The top cover is the visible roof of a robotic lawn mower. It sheds rain and sun and carries no working load beyond a resting hand.

Coordinates in mm: x from the rear axle, negative forward; y from the centre line; z from the ground.
- It stands on eight lid towers at (-228, ±45, 177), (-180, ±58, 184), (-36, ±104, 196) and (16, ±96, 190). Thread-forming screws, 3.5 mm, come up through them and enter it by 9.5 mm.
- The control pod is fitted first and passes through it. Its foot spans x -214 to -91 and y ±49, with 18 mm corners.
- The lid's rim wall will follow the cover's underside.
- A rocking bumper below the nose reaches z = 163 near the centre and 170 at y = ±115.
- Stay within x -330 to 90, y ±140 and z 220.
- 12,000 a year.

Sun and looks settle the material: ASA keeps its colour outdoors without paint, and an injection mould gives the finished surface directly.

The cover is a 3.2 mm sheet curved in one direction only. It rises from the nose to 211 mm just ahead of the rear axle and falls to about 189 at the tail, so water runs off both ways. A 1.2 mm radius breaks the upper edge.

The opening clears the pod's foot by 0.3 mm a side, because the cover drops over the mounted pod. The gap is not sealed: some of the rain that runs forward against the pod drips through it onto the lid, whose rim wall is open at the front to let it out.

Eight bosses reach down to the towers. They are 7 mm across at the tip with a 2.85 mm hole, so their wall is 2.1 mm there. Draft thickens it to 2.3 mm at the root, 72% of the sheet, where about 60% is the usual limit against sink marks. Under a plain sheet the bosses would therefore be likely to show on the visible side. So a ring recess, 1 mm deep and 2 mm wide, runs round each root in the sheet's underside. It leaves 2.2 mm of sheet there, and the thickest spot in the root falls from about 3.4 mm to about 3.0 where the sheet lies level, and from about 3.6 to about 3.2 at the rear pair, where it slopes by 20 degrees: nowhere more than the sheet's own 3.2. Each hole ends 2.7 mm under the upper face, and no screw shows from above.

The model, in build123d:

```python
"""Top cover."""

import math
from build123d import *

WALL = 3.2
DRAFT = math.tan(math.radians(1))
RIB_DRAFT = math.tan(math.radians(0.6))
BIG, SMALL = 4.2, 3.5  # the two thread-forming screws
PILOT = {BIG: 3.3, SMALL: 2.75}
BOSS = {BIG: 8.4, SMALL: 7.0}


def both(half):
    """A whole outline from its left half, which runs from nose to tail."""
    return half + [(x, -y, r) for x, y, r in reversed(half) if y]


def oblong(x0, x1, y0, y1, r):
    return [(x0, y0, r), (x1, y0, r), (x1, y1, r), (x0, y1, r)]


COVER = both([(-315, 0, 50), (-302, -36, 4), (-285, -52, 3), (-279, -85, 100), (-272, -106, 13), (-212, -119, 13), (-208, -73, 13),
              (-119, -80, 16), (-78, -132, 12), (0, -134, 600), (69, -128, 18), (77, -62, 600), (79, 0, 600)])
COVER_LINE = [(-320, 170), (-286, 179.5), (-255, 186), (-217, 193), (-170, 199.5), (-118, 205.5), (-79, 209.3), (-35, 211.3), (0, 209.5), (23, 202.5),
              (40, 194.5), (52, 190.3), (66, 189.3), (90, 189.5)]  # x, z of the upper face
POD = oblong(-213, -92, -48, 48, 17)
ROOF_Z = 177
COVER_EDGE_R = 1.2
RECESS_DEEP, RECESS_W = 1, 2  # the ring round each boss's root, against sink marks on the upper face
COVER_SCREWS = [(x, side * y, z) for x, y, z in ((-228, 45, ROOF_Z), (-180, 58, 184), (-36, 104, 196), (16, 96, 190)) for side in (-1, 1)]  # z: where cover and lid meet
POD_FLARE = 1.0


def turns(corners, inset):
    """For each corner (x, y, radius) of a counter-clockwise outline moved in by inset: place, radius, the ways in and out, the angle between them."""
    spots = [Vector(x, y) for x, y, _ in corners]
    ways = [(b - a).normalized() for a, b in zip(spots, spots[1:] + spots[:1])]
    for spot, (_, _, r), a, b in zip(spots, corners, ways[-1:] + ways, ways):
        turn = math.atan2(a.cross(b).Z, a.dot(b))
        yield spot + Vector(-a.Y - b.Y, a.X + b.X) * (inset / (1 + a.dot(b))), max(r - inset * math.copysign(1, turn), 0.6) if r else 0, a, b, turn


def outline(corners, inset=0.0, z=0.0):
    """A closed wire through corners (x, y, radius), counter-clockwise, moved in by inset."""
    bends = []
    for spot, r, a, b, turn in turns(corners, inset):
        spot += Vector(0, 0, z)
        run = r * math.tan(abs(turn) / 2)
        bends.append((spot - a * run, spot + (b - a).normalized() * (r / math.cos(turn / 2) - r), spot + b * run) if r else (spot,))
    edges = []
    for bend, following in zip(bends, bends[1:] + bends[:1]):
        edges += [Edge.make_three_point_arc(*bend)] if len(bend) > 1 else []
        edges.append(Edge.make_line(bend[-1], following[0]))
    return Wire(edges)


def section(*points):
    """A half section through (radius, height[, corner radius]), for revolving about z."""
    return Plane.XZ * Face(outline([(*p, 0)[:3] for p in points]))


def spun(*points):
    return Solid.revolve(section(*points), 360, Axis.Z)


def taper(r, z0, z1, slope=DRAFT):
    """A round post of radius r at z1 that widens toward z0."""
    return spun((0, z0), (r + abs(z1 - z0) * slope, z0), (r, z1), (0, z1))


def boss(screw, root, tip):
    return taper(BOSS[screw] / 2, root, tip, RIB_DRAFT)


def pilot(screw, mouth, end):
    """The cored hole of a thread-forming screw, with its lead-in."""
    r, way = PILOT[screw] / 2 + 0.05, math.copysign(1, end - mouth)
    return spun((0, mouth - way), (r + 0.5, mouth - way), (r + 0.5, mouth), (r, mouth + way * 0.6), (r - abs(end - mouth) * RIB_DRAFT, end), (0, end))


def under_cover(depth=0.0):
    """All that lies more than depth under the cover's upper face."""
    line = Edge.make_spline([Vector(x, -200, z) for x, z in COVER_LINE])
    if depth:
        ways = [line.tangent_at(Vector(x, -200, z)) for x, z in COVER_LINE]
        line = Edge.make_spline([Vector(x + t.Z * depth, -200, z - t.X * depth) for (x, z), t in zip(COVER_LINE, ways)])
    a, b = line @ 0, line @ 1
    corners = [b, b + Vector(60, 0, 0), Vector(b.X + 60, -200, 100), Vector(a.X - 60, -200, 100), a - Vector(60, 0, 0), a]
    return Solid.extrude(Face(Wire([line, *(Edge.make_line(p, q) for p, q in zip(corners, corners[1:]))])), (0, 400, 0))


with BuildPart() as bosses:
    with Locations(*COVER_SCREWS):
        add(boss(SMALL, 20, 0))
    add(under_cover(WALL / 2), mode=Mode.INTERSECT)
with BuildPart() as bores:
    with Locations(*COVER_SCREWS):
        add(pilot(SMALL, 0, 20))
    add(under_cover(WALL - 0.5), mode=Mode.INTERSECT)
with BuildPart() as recesses:  # the bosses fill their middles again
    with Locations(*COVER_SCREWS):
        add(taper(BOSS[SMALL] / 2 + RECESS_W, 0, 20))
    add(under_cover(WALL - RECESS_DEEP), mode=Mode.INTERSECT)
with BuildPart() as cover:
    extrude(Face(outline(COVER, z=160)), 60, dir=(0, 0, 1))
    add(under_cover(), mode=Mode.INTERSECT)
    fillet(cover.faces().sort_by(Axis.Z)[-1].edges(), COVER_EDGE_R)
    add(under_cover(WALL), mode=Mode.SUBTRACT)
    extrude(Face(outline(POD, -POD_FLARE - 0.3, 160)), 60, dir=(0, 0, 1), mode=Mode.SUBTRACT)
    add(recesses.part, mode=Mode.SUBTRACT)
    add(bosses.part)
    add(bores.part, mode=Mode.SUBTRACT)

result = cover.part
```
